Two of the four rotors on a ducted quadcopter turn anticlockwise, seen from above, and need a propeller that lifts 1.4 N at 50,000 rpm for about 12 mN m, inside a duct 53.9 mm across; 6,000 are needed a year. It seats on a flat 8.6 mm wide, over a 1.51 mm pin that stands 3.6 mm high, and is driven by two M2 x 6 screws 5 mm apart, with heads 3.8 mm wide, that enter the motor by 2 mm. Round the flat the motor slopes down by 1.5 mm to its full width of 14.4 mm. Pilots change it on location, and it may touch fingers or walls.

Lift of 1.4 N from so small a disc takes much blade area, so I use four blades on 50.8 mm diameter, which leaves 1.5 mm to the duct. They are widest near the hub, 10.3 mm at radius 8, and taper straight to a point. Their pitch falls from 41 to 22 degrees.

It is moulded in clear polycarbonate. Up to the tapered points the edges are half-round and 1.05 mm thick: easy to fill and blunt to touch, though they cost some drag.

At speed a blade of 0.2 g centred at 12 mm pulls with 0.0002 x 0.012 x 5,236² = 66 N. The root at radius 6 has about 11 mm², so the mean stress is 6 MPa. Inside that it thickens and flares into the hub.

The hub is 4 mm high, as the screws require, with a lobe round each hole. Its 1.5 mm bore grips the pin by 0.01 mm. The mould's gate is at the centre of the seat; drilling it out leaves the seat flat and gives the pin a lead-in.

The part in FreeCAD (millimetres):

```python
"""Propeller CCW."""

import math
import FreeCAD as App
import Part
from FreeCAD import Vector

CAP_HEAD_H = 2
PROP_SCREW_PITCH, PROP_BORE, PROP_HOLE_D = 5, 1.5, 2.1  # T-mount: pushed on a 1.5 shaft, 2 x M2 5 apart
HUB_H, HUB_R, HUB_LOBE_R, HUB_DRAFT = 4, 3.3, 2.1, 1
GATE_BORE_D, GATE_BORE_H, DRILL_POINT = 1.9, 0.6, 118  # the central gate is drilled out, which leaves a flat seat and a lead-in
BLADES, BLADE_LAG, BLADE_CAMBER = 4, 45, 0.04
BLADE_EDGE = 1.05
BLADE_ROWS = [  # radius, sweep, height, chord, pitch angle, thickness: a root that flares into the hub in line with the blade's pull, a high, wide shoulder, and a straight taper to a point
    (2, 0, 2.2, 3.8, 25, 2.8), (4, -0.1, 2.3, 6.8, 27, 2.2), (6, -0.4, 2.5, 9.1, 38, 1.4), (8, -0.4, 2.5, 10.3, 41, 1.3), (10, -0.3, 2.5, 9.8, 41, 1.2),
    (13, -0.1, 2.5, 8.2, 39, 1.2), (16, 0.1, 2.5, 6.6, 36, 1.2), (19, 0.3, 2.5, 5, 32, 1.15), (22, 0.5, 2.5, 3.3, 28, 1.1), (24, 0.6, 2.5, 2.1, 24, 1.05),
    (25.4, 0.7, 2.5, 1, 22, 0.5)]
Z_AXIS = Vector(0, 0, 1)


def tan(degrees):
    return math.tan(math.radians(degrees))


def blade(sense):
    """One cambered blade along +x; sense 1 lifts when it turns anticlockwise, seen from above."""
    sections = []
    for radius, sweep, height, chord, pitch, thickness in BLADE_ROWS:
        edge = min(BLADE_EDGE, thickness) / 2
        c, s = math.cos(math.radians(pitch)), math.sin(math.radians(pitch))
        ahead, up = Vector(0, sense * c, s), Vector(0, -sense * s, c)
        middle, half = Vector(radius, sense * sweep, height), chord / 2 - edge
        tail, nose = middle - ahead * half, middle + ahead * half
        crown = middle + up * (half * 2 * BLADE_CAMBER)

        sides = []
        for side in (up, up * -1):
            curve = Part.BSplineCurve()
            curve.interpolate(Points=[tail + side * edge, crown + side * (thickness / 2), nose + side * edge],
                              Parameters=[-1.0, 0.0, 1.0])
            sides.append(curve.toShape())
        tail_arc = Part.Arc(tail + up * edge, tail - ahead * edge, tail - up * edge).toShape()
        nose_arc = Part.Arc(nose + up * edge, nose + ahead * edge, nose - up * edge).toShape()
        sections.append(Part.Wire([sides[0], nose_arc, sides[1], tail_arc]))
    return Part.makeLoft(sections, True, False, False, 8)


def blade_places(sense):
    return [360 / BLADES * k - sense * BLADE_LAG for k in range(BLADES)]


def drafted_boss(x, r):
    """A round boss, widest at half the height of the hub."""
    lower = Part.makeCone(r - taper, r, HUB_H / 2, Vector(x, 0, 0))
    upper = Part.makeCone(r, r - taper, HUB_H / 2, Vector(x, 0, HUB_H / 2))
    return lower.fuse(upper)


def both_sides(shape):
    """The shape and its copy half a turn around the shaft."""
    return [shape, shape.rotated(Vector(0, 0, 0), Z_AXIS, 180)]


sense = 1

one, taper = blade(sense), HUB_H / 2 * tan(HUB_DRAFT)
hub = drafted_boss(0, HUB_R).multiFuse(both_sides(drafted_boss(-PROP_SCREW_PITCH / 2, HUB_LOBE_R))).removeSplitter()
prop = hub.multiFuse([one.rotated(Vector(0, 0, 0), Z_AXIS, angle) for angle in blade_places(sense)]).removeSplitter()

gate = Part.Face(Part.makePolygon([
    Vector(0, 0, 0),
    Vector(GATE_BORE_D / 2, 0, 0),
    Vector(GATE_BORE_D / 2, 0, GATE_BORE_H),
    Vector(0, 0, GATE_BORE_H + GATE_BORE_D / 2 / tan(DRILL_POINT / 2)),
    Vector(0, 0, 0)])).revolve(Vector(0, 0, 0), Z_AXIS, 360)
prop = prop.cut(gate)
prop = prop.cut(Part.makeCylinder(PROP_BORE / 2, HUB_H))

screw_hole = Part.makeCylinder(PROP_HOLE_D / 2, HUB_H, Vector(-PROP_SCREW_PITCH / 2, 0, 0))
for hole in both_sides(screw_hole):
    prop = prop.cut(hole)
head_room = Part.makeCone(HUB_LOBE_R - 0.2, HUB_LOBE_R + 0.6, CAP_HEAD_H, Vector(-PROP_SCREW_PITCH / 2, 0, HUB_H))  # room for the screw heads
for room in both_sides(head_room):
    prop = prop.cut(room)

result = prop.removeSplitter()
Part.show(result)
```
